The elbow of our robot's arm has a round service opening with a lid, and rain and hose water must stay out of it. Design the seal between them, 60 a year.

The lid is an aluminium disc of 79 mm diameter, 2 mm thick. It drops into a recess of 79.4 mm diameter, 2.8 mm deep, and must finish flush with the rim. Four M3 screws hold it, on a circle of 72 mm. Below the lid, the room is 75 mm across, with small bosses of 6.4 mm diameter round the screws, so the continuous land is only 2.2 mm wide. A plug on the lid's underside stays within 50 mm diameter. The lid comes off for servicing.

With the lid flush, the seal has 2.8 − 2 = 0.8 mm of height. Rubber sheet of 1 mm is squeezed by a fifth at the screws. In a soft grade, 50 Shore A, it then pushes back with about 2 N per mm of rim, and the 2 mm lid bows about 0.1 mm over the 57 mm from screw to screw. That leaves about 0.1 mm of squeeze midway, where the rubber still presses with some 0.5 MPa, well over the pressure of hose water.

EPDM stands weather and water. The ring is cut from flat sheet by laser, so it needs no mould.

Its outside is 79 mm, like the lid, so the recess centres it. A ring only as wide as the 2.2 mm land would leave the screws inside the seal, where water could follow them in. So it runs inward to a bore of 64 mm, which leaves 2.3 mm of rubber inside each 3.4 mm hole, 1.5 mm of it squeezed on the boss. The ring keeps its shape when the lid is lifted, and stays 7 mm clear of the plug all round.

The part in CadQuery (millimetres):

```python
"""Elbow gasket."""

import math
import cadquery as cq

GASKET_T = 1
CLEARANCE = {3: 3.4, 4: 4.5, 5: 5.5, 6: 6.6, 8: 8.4}
HEAD_COVER = 79


def polar(radius, angle):
    return radius * math.cos(math.radians(angle)), radius * math.sin(math.radians(angle))


def circle(pcd, count, start=0, centre=(0, 0)):
    return [(centre[0] + x, centre[1] + y) for x, y in (polar(pcd / 2, start + k * 360 / count) for k in range(count))]


HEAD_COVER_SCREWS = circle(HEAD_COVER - 7, 4, 45)
d = HEAD_COVER
bore = HEAD_COVER - 15
screws = HEAD_COVER_SCREWS
size = 3

gasket = (
    cq.Workplane("XY")
    .circle(d / 2)
    .circle(bore / 2)
    .pushPoints(screws)
    .circle(CLEARANCE[size] / 2)
    .extrude(GASKET_T)
)

result = gasket
```
